Two sliding tongues anchor a breaker's crossbeam in slots of its cabinet, one at each end. An operator pulls them in by handles to roll the breaker out.

Sizes in mm; x outward from the beam's middle, all on one level axis.
- The cabinet's slot takes a section 20 high and 6 thick; the tip reaches x 340.5.
- Pulled in by 17, the tip must lie within x 326.
- The beam guides the tongue in a 20.3 x 6.3 slot (x 318 to 321) and a 6.3 square one (x 132.5 to 135.5).
- A spring, 12 outside and 9.6 inside, pushes outward from the inner guide. It is 42.5 long with the tongue out.
- Handle and catch plate share two M5 screws, at x 187 and 277.
- With the tongue out, a locking collar that reaches x 127.5 must fit behind its inner end.
- A forced crank loads each tongue with 2.3 kN at x 331, across the 6 thickness.
- One shape for both ends; 3000 a year.

The cabinet fixes the section at 20 x 6, so the steel only has to be strong enough for it. The 2.3 kN acts 10 outside the beam and bends the tongue with 23 N m there. The weakest section is the outer screw hole, where 14.5 of width remains: 23 N m x 143/187 / 87 mm³ = 202 MPa. S235 holds that, so I cut the tongue flat from 6 plate by laser, drill it and plate it with zinc.

Inside x 178 the blade narrows to a 6 x 6 tail. Its diagonal of 8.5 passes through the spring's 9.6, and the shoulders beside it are the spring's seat. The tail ends at x 128. That is 4.5 past the inner guide, so it stays guided, and 0.5 clear of the locking collar.

The 5.5 holes pass the M5 screws. The tip's corners have a radius of 4, to lead it into the cabinet's slot. The outline is symmetrical about its axis, so one piece fits either end.

The model, in build123d:

```python
"""Tongue. x = 0 is the middle of the beam; the spring sits on its tail."""

from build123d import *

SIDES = (-1, 1)
CLEAR = {3: 3.4, 4: 4.5, 5: 5.5, 6: 6.6, 8: 9, 10: 11, 12: 13.5, 16: 17.5}  # screw holes, ISO 273
TONGUE_HALF = 340.5
TONGUE_T = 6
TONGUE_H = 20
TONGUE_GUIDE_X, TONGUE_SHOULDER = 134, 178
HANDLE_X = 232
HANDLE_SPAN = 90
CUT = Mode.SUBTRACT
UP = (0, 0, 1)


def outline(*corners):
    """A polygon; a third number is that corner's radius."""
    corners = [(c.X, c.Y) if isinstance(c, Vector) else c for c in corners]
    with BuildSketch() as sketch:
        Polygon(*[c[:2] for c in corners], align=None)
        for u, v, radius in (c for c in corners if any(c[2:])):
            fillet(sketch.vertices().sort_by_distance((u, v, 0))[0], radius)
    return sketch.sketch


def rounds(diameter, *centres):
    with BuildSketch() as sketch:
        with Locations(*(centres or [(0, 0)])):
            Circle(diameter / 2)
    return sketch.sketch


def along_z(sketch, start, end, mode=Mode.ADD):
    """Extrudes a sketch in (x, y)."""
    extrude(Plane.XY.offset(start) * sketch, end - start, dir=UP, mode=mode)


half, tail, tail_end = TONGUE_H / 2, TONGUE_T / 2, TONGUE_GUIDE_X - 6
with BuildPart() as tongue:
    along_z(outline((tail_end, -tail), (TONGUE_SHOULDER, -tail), (TONGUE_SHOULDER, -half), (TONGUE_HALF, -half, 4), (TONGUE_HALF, half, 4), (TONGUE_SHOULDER, half), (TONGUE_SHOULDER, tail), (tail_end, tail)), -tail, tail)
    along_z(rounds(CLEAR[5], *[(HANDLE_X + s * HANDLE_SPAN / 2, 0) for s in SIDES]), -tail, tail, CUT)

result = tongue.part
```
